A toy robot's left and right wheel units need a flat tie across the front, pressed on by hand. Each unit stands on two beams with sockets 4.8 mm wide underneath; the last socket of each beam lies at x = ±36 and ±60 mm, all in one row, and must grip a stud there. A second row of studs, 8 mm ahead, stays free for a child's own bumper, and the underside must press on to the same 8 mm stud grid. In a turn the front wheels push sideways with about 3 N each. The tie may hang at most 11 mm below the beams and reach at most 4 mm behind the gripped row, where fingers need room. It works in dry rooms; 50,000 are needed a year.

Outer sockets at ±60 mm and two rows on an 8 mm pitch give 16 x 2 studs, so the plate is 127.8 x 15.8 mm, 0.1 mm inside its grid on each side. It is one kit plate high, 3.2 mm, and reaches 3.9 mm behind the gripped row.

It is injection moulded in ABS, which is springy enough for studs to be pressed in and pulled off many times. The studs are 4.88 mm across, 0.08 mm larger than the sockets, and chamfered to find their way in.

Underneath, a 1.1 mm roof and 1.5 mm side walls keep the section thin. Fifteen tubes of 6.5 mm stand along the middle. Each touches the four studs round it, so walls and tubes grip together. Nothing undercuts, and two mould halves are enough.

The model, in CadQuery:

```python
"""Plate 2x16."""

import math
import cadquery as cq

PITCH = 8
PLAY = 0.1  # each side of an element stands this far inside its grid
PLATE = 3.2
SOCKET = 4.8
GRIP = 0.08  # by which studs are larger than their sockets
STUD_D = SOCKET + GRIP
STUD_H = 1.7
ROOF = 1.1
TUBE_D = PITCH * math.sqrt(2) - SOCKET
TUBE_BORE = 4.6
LEAD_IN = 0.3


def sockets(nx, ny, depth):
    """The room under an element: walls and tubes grip the studs below."""
    tubes = (
        cq.Workplane("XY")
        .rarray(PITCH, PITCH, nx - 1, ny - 1)
        .circle(TUBE_D / 2)
        .circle(TUBE_BORE / 2)
        .extrude(depth)
    )
    return (
        cq.Workplane("XY")
        .rect((nx - 1) * PITCH + SOCKET, (ny - 1) * PITCH + SOCKET)
        .extrude(depth)
        .cut(tubes)
    )


nx = 16
ny = 2

result = (
    cq.Workplane("XY")
    .box(nx * PITCH - 2 * PLAY, ny * PITCH - 2 * PLAY, PLATE, centered=(True, True, False))
    .cut(sockets(nx, ny, PLATE - ROOF))
    .faces(">Z")
    .workplane(origin=(0, 0, PLATE))
    .rarray(PITCH, PITCH, nx, ny)
    .circle(STUD_D / 2)
    .extrude(STUD_H)
    .faces(">Z")
    .edges()
    .chamfer(LEAD_IN)
)
```
